- What the hand holds on a coffee mill's crank. It should turn freely on its pin, so that it doesn't rub in the palm.
- Datum: the crank's front face, on the pin's axis.
- Pin: axle 5.97 mm; a round head, 9 mm across, with its underside 20.1 mm out and its top 23.3 mm out. The hand mustn't feel the head standing proud.
- Behind the knob is the crank's eye, about 12.5 mm across at its front face.
- Up to 100 N across the pin when a bean jams.
- Damp hands and kitchen steam.
- It may reach 40 mm out from the crank.
- 3,000 a year.

A palm wants something round and warm, so the knob is beech, turned with the grain along the axis and painted against damp. It is 28 mm across at the bulge and 24 mm long, with a 14 mm neck, slightly wider than the crank's eye.

The pin's head sinks into a recess 11 mm wide and 4.5 deep. The recess floor is 19.5 mm from the neck's end and the head's underside 20.1 mm from the crank, which leaves 0.6 mm of end float. The palm pushes the knob right in, and there the head's top, 23.3 mm out, would stand 0.3 mm proud of a knob 23 mm long. At 24 mm it lies 0.7 mm below the face, and 1 mm below with the float shared between both ends.

The bore is 6.5 mm, half a millimetre over the axle, so swollen wood doesn't seize. The head still overlaps the wood by 1.25 mm all round. 100 N over 19.5 mm of axle presses on the beech with about 0.9 MPa.

CAD program (FreeCAD, mm):

```python
"""Crank knob."""

import math

import FreeCAD as App
import Part
from FreeCAD import Vector

KNOB_D = 28
KNOB_RECESS_D = 11
KNOB_L, KNOB_NECK_R, KNOB_ROUND, KNOB_BLEND = 24, 7, 10, 4
KNOB_BORE = 6.5
KNOB_RECESS = 4.5  # keeps the pin's head below the face with the knob pushed in


def knob_outline():
    """From the face round the bulge to the end of the neck, as radius and z."""
    centre_r, centre_z = KNOB_D / 2 - KNOB_ROUND, KNOB_L - KNOB_ROUND + 0.3
    face_r = centre_r + math.sqrt(KNOB_ROUND**2 - (KNOB_L - centre_z) ** 2)

    # The blend touches the bulge and the neck from outside
    reach = KNOB_ROUND + KNOB_BLEND
    blend_dr = KNOB_NECK_R + KNOB_BLEND - centre_r
    blend_dz = -math.sqrt(reach**2 - blend_dr**2)
    bulge_end = Vector(
        centre_r + blend_dr * KNOB_ROUND / reach,
        0,
        centre_z + blend_dz * KNOB_ROUND / reach,
    )
    neck = Vector(KNOB_NECK_R, 0, centre_z + blend_dz)

    # Halfway along the blend, seen from its centre
    angle = (math.atan2(-blend_dz, -blend_dr) + math.pi) / 2
    blend_mid = Vector(
        centre_r + blend_dr + KNOB_BLEND * math.cos(angle),
        0,
        centre_z + blend_dz + KNOB_BLEND * math.sin(angle),
    )

    return [
        Part.Arc(
            Vector(face_r, 0, KNOB_L), Vector(KNOB_D / 2, 0, centre_z), bulge_end
        ).toShape(),
        Part.Arc(bulge_end, blend_mid, neck).toShape(),
        Part.LineSegment(neck, Vector(KNOB_NECK_R, 0, 0)).toShape(),
    ]


outline = knob_outline()
inside = Part.makePolygon(
    [
        Vector(KNOB_NECK_R, 0, 0),
        Vector(0, 0, 0),
        Vector(0, 0, KNOB_L),
        outline[0].Vertexes[0].Point,
    ]
)
profile = Part.Face(Part.Wire(outline + inside.Edges))
knob = profile.revolve(Vector(0, 0, 0), Vector(0, 0, 1), 360)

bore = Part.makeCylinder(KNOB_BORE / 2, KNOB_L + 2, Vector(0, 0, -1))
recess = Part.makeCylinder(
    KNOB_RECESS_D / 2, KNOB_RECESS + 1, Vector(0, 0, KNOB_L - KNOB_RECESS)
)
knob = knob.cut(bore.fuse(recess))

result = knob
Part.show(result)
```
